This is the lower half of a hard battery case that a teenager slides into a toy drone from the tail; the datum is the middle of its front lower edge, with y running to the tail. The bay has side guides 23.4 mm apart, a stop at y 0 and a tail mouth at about y 49 with a keyway from x −11.6 to −10.0, 1.5 mm deep, and warm electronics lie just below. Inside go a 20 x 33 x 7 mm lithium cell from y 11.2, its 18 x 4 x 3.6 mm protection board in front, and a 20.6 mm wide charge board with its top at z 7.7, a 7.5 mm wide micro-USB socket facing forward beneath it and a lamp at (6.4, 5.6); a lid closes it at z 8.7 with a 13 mm wide latch tab reaching y 56, and 200,000 are needed yearly.

A soft cell handled in the garden needs a stiff shell, so the tray is an ABS moulding with 1 mm walls, 23 x 51 x 8.7 mm outside. The front corners are chamfered by 1.5 mm to find the bay.

Inside it is 21 mm wide at the rim, and with the cell on the floor 0.7 mm stays free under the lid for swelling. Two stops end 0.5 mm behind the cell. Ledges at z 6.9 carry the charge board, which the lid can then trap without screws. The front wall is notched 8.2 mm wide for the socket, and a 1.6 mm hole shows the lamp. Otherwise the floor is closed, to keep warm air off the cell.

A rib 1 mm wide and 1.2 mm deep under one side fits the keyway, so the case enters one way only. At the tail, a 14 mm lip reaches as far as the latch tab above. Finger and thumb pinch the two together and pull.

The part in CadQuery (millimetres):

```python
"""Battery tray."""

import math
import cadquery as cq

WALL = 1.0
DRAFT = 1
SLOPE = math.tan(math.radians(DRAFT))
RIB_T = 1.0
CASE = (23, 51, 8.7)
CASE_CHAMFER = 1.5
KEY = (-11.3, -10.3, 1.2)  # rib under one side, so that it enters one way only: from x, to x, drop
CELL = (20, 33, 7)
CELL_BOARD = (18, 4, 3.6)
CELL_Y = 11.2
PLATE = (4.6, 5.8, 0.3, 1)  # width, from leg to leg, thickness, height
GRIP = (14, 1.2, 1)  # finger lip: width, thickness, drop of its ridge
LATCH = (13, 38, 56)  # width, root, tip
LATCH_NOTCH = 1.9
CHARGER = (20.6, 1.15, 10, 0.8)  # width, from y, to y, thickness
CHARGER_Z = CASE[2] - PLATE[3]  # its upper face
CHARGE_LAMP = (6.4, 5.6, 1.6)  # x, y, hole in the tray
USB_NOTCH = (8.2, 4.1)  # width, sill


def box(x0, x1, y0, y1, z0, z1):
    return cq.Workplane("XY", origin=(x0, y0, z0)).box(x1 - x0, y1 - y0, z1 - z0, centered=False)


def rib(x0, x1, y0, y1, root, tip, slope=0.6 * SLOPE):
    """A block that narrows from its root to its tip."""
    by = abs(tip - root) * slope
    return (
        cq.Workplane("XY", origin=((x0 + x1) / 2, (y0 + y1) / 2, root))
        .rect(x1 - x0, y1 - y0)
        .workplane(offset=tip - root)
        .rect(x1 - x0 - 2 * by, y1 - y0 - 2 * by)
        .loft(ruled=True)
    )


def case_outline(by=0):
    """The case's outline, moved inward; its front corners are chamfered to lead it into the bay."""
    width, length, _ = CASE
    shift = by * math.tan(math.radians(22.5))
    half = [
        (width / 2 - CASE_CHAMFER - shift, by),
        (width / 2 - by, CASE_CHAMFER + shift),
        (width / 2 - by, length - by),
    ]
    return half + [(-x, y) for x, y in reversed(half)]


width, length, height = CASE
inner, ledge, lean = width / 2 - WALL, CHARGER_Z - CHARGER[3], 0.6 * SLOPE

tray = (
    cq.Workplane("XY")
    .polyline(case_outline(height * lean)).close()
    .workplane(offset=height)
    .polyline(case_outline()).close()
    .loft(ruled=True)
    .faces("<Z").edges("<Y").chamfer(0.5)
)
cavity = (
    cq.Workplane("XY", origin=(0, 0, WALL))
    .polyline(case_outline(WALL + (height - WALL) * lean)).close()
    .workplane(offset=height - WALL)
    .polyline(case_outline(WALL)).close()
    .loft(ruled=True)
)
tray = tray.cut(cavity)

# ledges under the charge board, stops behind the cell, key
board_ledge = rib(CELL_BOARD[0] / 2 + 0.6, inner + 0.3, CASE_CHAMFER, CHARGER[2], WALL - 0.2, ledge)
cell_stop = rib(7.6, 7.6 + RIB_T + 0.2, CELL_Y + CELL[1] + 0.5, length - WALL + 0.3, WALL - 0.2, 4)
for support in (board_ledge, cell_stop):
    tray = tray.union(support).union(support.mirror("YZ"))
tray = tray.union(box(*KEY[:2], CASE_CHAMFER + 0.3, length - 0.3, -KEY[2], 0.2))

# finger lip under the latch's tab: the two are pinched and drawn back together
lip, thick, drop = GRIP
thick_lip = box(-lip / 2, lip / 2, length - 0.5, LATCH[2], 0, thick)
tray = (
    tray.union(thick_lip)
    .union(rib(-lip / 2, lip / 2, length - 0.5, length + 0.15, thick, height - LATCH_NOTCH))
    .union(rib(-lip / 2 + 0.2, lip / 2 - 0.2, LATCH[2] - 1.4, LATCH[2] - 0.1, 0.2, -drop, 0.15))
)

# room for the latch, the way to the micro-USB socket, the charge lamp's window
latch_notch = box(-LATCH[0] / 2 - 0.4, LATCH[0] / 2 + 0.4, length - 2, length + 1, height - LATCH_NOTCH, height + 1)
usb_notch = rib(-USB_NOTCH[0] / 2, USB_NOTCH[0] / 2, -1, WALL + 0.5, height + 1, USB_NOTCH[1])
lamp_window = (
    cq.Workplane("XY", origin=(CHARGE_LAMP[0], CHARGE_LAMP[1], -1))
    .circle(CHARGE_LAMP[2] / 2)
    .extrude(WALL + 1.1)
)

result = tray.cut(latch_notch).cut(usb_notch).cut(lamp_window)
```
